Between a motor-driven hub and a cam we need a floating piece that passes torque while their axes lie up to 0.2 mm apart.

The hub's flange and the cam face each other 3.3 mm apart, and the piece should keep 0.3 mm of end play. The hub's 22 mm neck runs through it. The flange has two opposite slots, 6 mm wide and 3.5 deep, with straight flanks from 13.3 mm radius outward. The cam has a 6 mm slot across its face, 3 deep, at right angles to those. The cam ends at 18.7 mm radius and the flange at 19. But only the cam's first 0.6 mm reach that far: deeper in, the inner race of the cam's bearing closes both ends of the slot at 17.55 mm radius.

The worst torque is 2.5 N m, at up to 6,000 rpm, in grease. The sliding never stops. Turning play over both slot pairs together may be 0.25° at nominal sizes. All of it runs inside a cup 48.6 mm across at its narrowest. One per gear, 5,000 a year.

A flat ring with lugs on both faces is slow to mill from solid but presses well, and 5,000 a year carry the tool. Sintered steel also holds oil in its pores, which suits sliding that never stops. Only the lug flanks need accuracy, so they are pressed with stock and milled after sintering.

The ring is 3.0 mm thick over its thrust faces, which leaves the 0.3 mm of end play. The bore is 22.4 mm, 0.2 clear of the neck. Two lugs point each way, crossed at 90°. They are 5.97 mm wide, so both pairs together give 0.2° of play. They start at 13.5 mm radius, to slide 0.2 inward, and end at 17.2, which leaves 0.15 to the bearing's race when they slide 0.2 outward. At 2.7 mm high they never touch the floor of the cam's slot.

Each lug carries 2.5 / (2 × 0.01535) = about 81 N, some 10 MPa on its flank. The outer rim is 44 mm across and set back 0.4 mm on each face.

The model, in CadQuery:

```python
"""Coupling ring. Oldham ring: two lugs below, on x, slide in the hub's flange; two above, on y, slide in the cam. Origin: its lower thrust face."""

import cadquery as cq

LEAD = 0.3  # chamfer of the lugs' tips
FLEX_INNER_W = 8.1
HUB_END_Z = 7.5
HUB_L = 20.1
HUB_D = 22
HUB_FLANGE_T = 3.5
CAM_FACE_Z = 2.9
CAM_SHOULDER_T = 0.6
CAM_W = FLEX_INNER_W + CAM_SHOULDER_T
FLOAT = 0.2  # shaft offset that the coupling takes up
END_PLAY = 0.15  # at each face of the coupling ring
LUG_W = 6
LUG_H = 2.7
LUG_PLAY = 0.03  # sets the unit's backlash
SLOT_START_R = 11.3  # in the hub's flange
SLOT_CORNER_R = 2
LUG_START_R = SLOT_START_R + SLOT_CORNER_R + FLOAT
LUG_END_R = 17.2
COUPLING_D = 44
COUPLING_BOSS_D = 35
COUPLING_STEP = 0.4
COUPLING_LAND = 0.15  # flat at the foot of its lead-ins, for the punch
HUB_Z = HUB_END_Z - HUB_L
CAM_Z = CAM_FACE_Z - CAM_W
COUPLING_Z = HUB_Z + HUB_FLANGE_T + END_PLAY
COUPLING_T = CAM_Z - END_PLAY - COUPLING_Z
FLOAT_BORE_D = HUB_D + 2 * FLOAT


def lug_pair():
    """A pair of coupling lugs on x, their tips chamfered, their roots sunk into the ring."""
    return (
        cq.Workplane("XY", origin=(0, 0, -LUG_H))
        .box(COUPLING_D, LUG_W - LUG_PLAY, LUG_H + COUPLING_STEP, centered=(True, True, False))
        .edges("|X and <Z")
        .chamfer(LEAD)
        .intersect(cq.Workplane("XY").cylinder(COUPLING_D, LUG_END_R))
        .cut(cq.Workplane("XY").box(2 * LUG_START_R, COUPLING_D, COUPLING_D))
    )


bore, boss, rim = FLOAT_BORE_D / 2, COUPLING_BOSS_D / 2, COUPLING_D / 2
face = [(bore, COUPLING_STEP), (bore + COUPLING_LAND, COUPLING_STEP), (bore + COUPLING_LAND + COUPLING_STEP, 0), (boss, 0),
        (boss + COUPLING_STEP, COUPLING_STEP), (rim, COUPLING_STEP)]
lower_lugs = lug_pair()
upper_lugs = (
    lower_lugs
    .rotate((0, 0, COUPLING_T / 2), (1, 0, COUPLING_T / 2), 180)
    .rotate((0, 0, 0), (0, 0, 1), 90)
)
ring = (
    cq.Workplane("XZ")
    .polyline(face + [(r, COUPLING_T - z) for r, z in reversed(face)])
    .close()
    .revolve(360, (0, 0, 0), (0, 1, 0))
    .union(lower_lugs)
    .union(upper_lugs)
)

result = ring
```
